The backrest of a treatment chair has a steel frame, a cushion in front and a plastic shell behind. Four long M6 screws pass through the shell and the frame's rails into the cushion's board. One of these parts surrounds each screw.

- Datum: the inside of the rail's front wall. The rail is a 30 x 30 mm box section with 2 mm walls, and its front wall has a 6.6 mm hole for the screw. Its rear wall has a 16 mm hole in line with that one, for this part.
- The shell's inner face lies 35 mm behind the rail's rear face.
- The part must keep that distance and carry the screw's pull, up to 2 kN, without squeezing the rail or denting the 3 mm ABS shell.
- It is fixed to the frame before coating. 2,400 a year.

If it stood on the rail's rear wall, the screw would pull that thin wall inward. Instead the spacer enters through the rear wall and bears on the inside of the front one. Its length follows: 28 mm inside the rail and through its rear wall, plus 35 mm behind it, makes 63 mm.

I take steel tube, S235, of 16 mm outside with a 3.5 mm wall. Its end face is 137 mm², so 2 kN presses on the ABS with about 15 MPa, well below its yield. The 9 mm bore leaves 1.5 mm all round the screw. The 16 mm outside diameter surrounds the 6.6 mm hole in the front wall with a broad ring.

The part is only sawn to length and welded into the rail. As drawn, though, it has no play in the rail's 16 mm hole, and tube is sold up to about 0.1 mm over its size, so some would jam. The hole in the rear wall must become 16.3 mm; the weld easily bridges that gap.

The model, in FreeCAD:

```python
"""Shell spacer."""

import FreeCAD as App
import Part
from FreeCAD import Vector

SLIM_TUBE = (30, 30, 2)
DEPTH = SLIM_TUBE[1]  # of the seat, back and leg frames
SPACER = (16, 35)
BACK_SLEEVE = (16, 3.5, DEPTH - SLIM_TUBE[2] + SPACER[1])


def round_tube(d, wall, length):
    return Part.makeCylinder(d / 2, length).cut(Part.makeCylinder(d / 2 - wall, length))


result = round_tube(*BACK_SLEEVE)
Part.show(result)
```
